- One of two parallel uprights in the middle stage of a telescoping arm, which carries a detector of up to 346 kg on a yoke.
- Datum: mid-height of the rails, and the plane midway between the uprights.
- Two profile rails, 28 mm wide and 1,020 mm long, run back to back, one for the fixed column and one for the yoke. Their line is 140 mm from the middle plane. Their seats are 84 mm apart over 2 mm of cast resin on each side.
- Rail screws: M8, every 80 mm from −480 to +480 mm, reaching 11 mm below the rail.
- Two 25 mm axles cross both uprights, 463 mm below and 452 mm above the datum. Spacers on them end 110 mm from the middle plane.
- End plates are welded on above and below.
- Overturning moment: 2.8 kN·m on the pair.
- 240 a year.

A hollow section suits this: it needs two flat rail faces, cross bores and stiffness along the arm's reach. It is sawn from 80 × 60 × 8 mm S235 tube, then drilled and tapped.

The 80 mm depth, with 2 mm of resin on each side, sets the rail seats 84 mm apart. The 60 mm width puts the inner face at 110 mm, against the spacers. With 16 mm corners, a flat of 28 mm remains, just the rail's width.

The wall is 8 mm because the rail screws reach 9 mm past the resin, so an M8 thread gets its own diameter of steel. At a screw hole, the pair's section modulus is about 60,000 mm³, and 2.8 kN·m gives 47 MPa.

The length of 1,030 mm leaves 5 mm beyond each end of the rails. The resin evens out the tube's face, so it needs no milling after welding.

The model, in build123d:

```python
"""Mast. z = 0 lies 1645 below the rails' mid-height; y = 0 is the tube's own middle, 140 from the plane midway between the uprights."""

import math
from build123d import *

RAIL_PITCH = 80
AXLE = 25
MAST = (80, 60, 8)
MAST_Z = (1130, 2160)
MAST_IDLERS = (1182, 2097)
MAST_MID = sum(MAST_Z) / 2
LIFT_RAIL_SCREWS = range(-480, 481, RAIL_PITCH)
ADD, CUT = Mode.ADD, Mode.SUBTRACT
WAYS = {"+X": (1, 0, 0), "-X": (-1, 0, 0), "+Y": (0, 1, 0), "-Y": (0, -1, 0), "+Z": (0, 0, 1), "-Z": (0, 0, -1)}
TURNS = {"+X": Rot(0, 90, 0), "-X": Rot(0, -90, 0), "+Y": Rot(-90, 0, 0), "-Y": Rot(90, 0, 0), "+Z": Rot(0, 0, 0), "-Z": Rot(180, 0, 0)}
PLANES = {"X": Plane.YZ, "Y": Plane.XZ, "Z": Plane.XY}


def both(half, middle=0):
    return middle - half, middle + half


def spot(axis, point, level):
    return {"X": (level, *point), "Y": (point[0], level, point[1]), "Z": (*point, level)}[axis]


def on(way, level, points):
    """Places whose z points that way."""
    return [Pos(spot(way[1], point, level)) * TURNS[way] for point in points]


def rounds(axis, points, d, span, mode=ADD):
    with Locations(*on("+" + axis, sum(span) / 2, points)):
        Cylinder(d / 2, abs(span[1] - span[0]), mode=mode)


def holes(axis, points, d, span):
    rounds(axis, points, d, span, CUT)


def slab(axis, span, face, mode=ADD):
    extrude(Pos(spot(axis, (0, 0), min(span))) * (PLANES[axis] * face), abs(span[1] - span[0]), dir=WAYS["+" + axis], mode=mode)


def shifted(rows, shift, closed):
    """The rows moved to their left, each radius with them."""
    points, out = [Vector(u, v) for u, v, _ in rows], []
    for k, here in enumerate(points):
        before = (here - points[k - 1]).normalized() if closed or k else None
        after = (points[(k + 1) % len(rows)] - here).normalized() if closed or k < len(rows) - 1 else before
        before = after if before is None else before
        left = Vector(-before.Y - after.Y, before.X + after.X) / (1 + before.dot(after))
        r = rows[k][2] and max(rows[k][2] - math.copysign(1, before.cross(after).Z) * shift, 0)
        out.append((here + left * shift, before, after, r))
    return out


def path(rows, shift=0, closed=False):
    """Straights and tangent arcs along the rows."""
    corners, edges = [], []
    for here, before, after, r in shifted(rows, shift, closed):
        half = math.acos(max(min(before.dot(after), 1), -1)) / 2
        a, b = here - before * r * math.tan(half), here + after * r * math.tan(half)
        corners.append((a, b))
        if r and half > 1e-6:
            edges.append(Edge.make_three_point_arc(a, here + (after - before).normalized() * r * (1 / math.cos(half) - 1), b))
    edges += [Edge.make_line(p[1], q[0]) for p, q in zip(corners, corners[1:] + corners[:closed]) if (p[1] - q[0]).length > 1e-6]
    return edges, corners[0][0], corners[-1][1]


def outline(rows, inset=0):
    """A face inside rows that run anticlockwise."""
    face = Face(Wire(path(rows, inset, True)[0]))
    return face if face.normal_at().Z > 0 else -face


def oblong(w, h, r=0, middle=(0, 0)):
    return outline([(middle[0] + u * w / 2, middle[1] + v * h / 2, r) for u, v in ((-1, -1), (1, -1), (1, 1), (-1, 1))])


def box_tube(axis, span, w, h, wall, middle=(0, 0)):
    slab(axis, span, oblong(w, h, 2 * wall, middle))
    slab(axis, span, oblong(w - 2 * wall, h - 2 * wall, wall, middle), CUT)


with BuildPart() as p:
    box_tube("Z", MAST_Z, *MAST)
    holes("X", [(0, MAST_MID + z) for z in LIFT_RAIL_SCREWS], 8, both(MAST[0]))
    holes("Y", [(0, z) for z in MAST_IDLERS], AXLE, both(MAST[1]))

result = p.part
```
